Seat for one motor at the end of a quadcopter's arm.

The arm is a 16 mm tube along x, its axis 11 mm below the seat's underside. The motor's axis is the datum; +x points outward.
- Motor: 28 mm across, M3 holes on a 16 x 19 mm cross, shaft end below, 7 mm across and 3 mm long.
- Two tube clamps underneath, with M2.5 screws at x = -25.5 and 14.5, y = ±10.5.
- Thrust 7 N upward, torque 0.11 N m.
- When the arms fold, a second seat lies alongside, 33.3 mm from centre to centre, and must not touch.
- As light as is sensible, since it sits far out.
- 8,000 a year, used outdoors.

Thrust bends the plate between its clamps: 7 N x 25.5 x 14.5 / 40 = 65 N mm. Across the shaft hole, 1.6 mm board has a section of about 9 mm³, so the stress is 7 MPa. FR4 does that easily, and a board house routs it without tooling.

Four slots, 3.1 mm wide, run outward at 45 degrees to the arm, with end centres at radii of 8 and 12 mm. They take both hole spacings of the motor's cross. A 7.6 mm hole clears the shaft end.

The outline is about 29 mm wide at the motor, which leaves some 4 mm to the neighbour when folded. It narrows behind the motor and widens again at the inner clamp's screws. Two windows in the neck and one at the tip take weight off the end of the arm.

The model, in CadQuery:

```python
"""Motor plate."""

import cadquery as cq

PLATE_T = 1.6
SCREW_HOLE = 2.7
CLAMPS_U = (-25.5, 14.5)
CLAMP_PITCH = 21
MOTOR_RELIEF = 7.6
MOTOR_SLOT_W, MOTOR_SLOT_FROM, MOTOR_SLOT_TO = 3.1, 8, 12  # takes the M3 16 x 19 cross of 22xx motors
MOTOR_OUTLINE = [(20.3, 0, 35), (17.2, 13, 3), (-2.5, 14.6, 6), (-12.5, 10.2, 4), (-21, 10.2, 2), (-24, 13.3, 2.5), (-28.3, 13.3, 2.7), (-28.3, 8.3, 1.5), (-26, 6.8, 1)]
MOTOR_WINDOWS = [(-13.4, 6, 5.5), (-21, 4.5, 9.6)]  # place, length, width
MOTOR_TIP_WINDOW = [(13.8, 4.6), (16.4, 6.3), (17, 0)]
WINDOW_R = 1.2


def flipped(points, sx=1, sy=1):
    return [(sx * x, sy * y, *rest) for x, y, *rest in points]


def with_front(half):
    """A half at +y, closed by its mirror image."""
    return half + [p for p in flipped(half, sy=-1)[::-1] if p[1]]


def rounded(corners):
    """A polygon from corners (x, y, radius)."""
    points = [c[:2] for c in corners]
    sketch = cq.Sketch().polygon(points + points[:1])
    for x, y, radius in corners:
        if radius:
            corner = cq.selectors.NearestToPointSelector((x, y, 0))
            sketch = sketch.reset().vertices(corner).fillet(radius)
    return sketch.reset()


def window(centres, radius):
    """What a cutter of that radius leaves when it runs round the centres."""
    return cq.Workplane("XY").polyline(centres).close().offset2D(radius).extrude(PLATE_T)


MOUNT_HOLES = [(u, side * CLAMP_PITCH / 2) for u in CLAMPS_U for side in (1, -1)]

plate = cq.Workplane("XY").placeSketch(rounded(with_front(MOTOR_OUTLINE))).extrude(PLATE_T)
plate = (
    plate.polarArray((MOTOR_SLOT_FROM + MOTOR_SLOT_TO) / 2, 45, 360, 4)
    .slot2D(MOTOR_SLOT_TO - MOTOR_SLOT_FROM + MOTOR_SLOT_W, MOTOR_SLOT_W)
    .cutThruAll()
)
for u, length, width in MOTOR_WINDOWS:
    plate = plate.cut(
        cq.Workplane("XY", origin=(u, 0, 0))
        .rect(length, width)
        .extrude(PLATE_T)
        .edges("|Z")
        .fillet(WINDOW_R)
    )
plate = plate.cut(window(with_front(MOTOR_TIP_WINDOW), WINDOW_R))
plate = plate.pushPoints([(0, 0)]).circle(MOTOR_RELIEF / 2).cutThruAll()
plate = plate.pushPoints(MOUNT_HOLES).circle(SCREW_HOLE / 2).cutThruAll()

result = plate
```
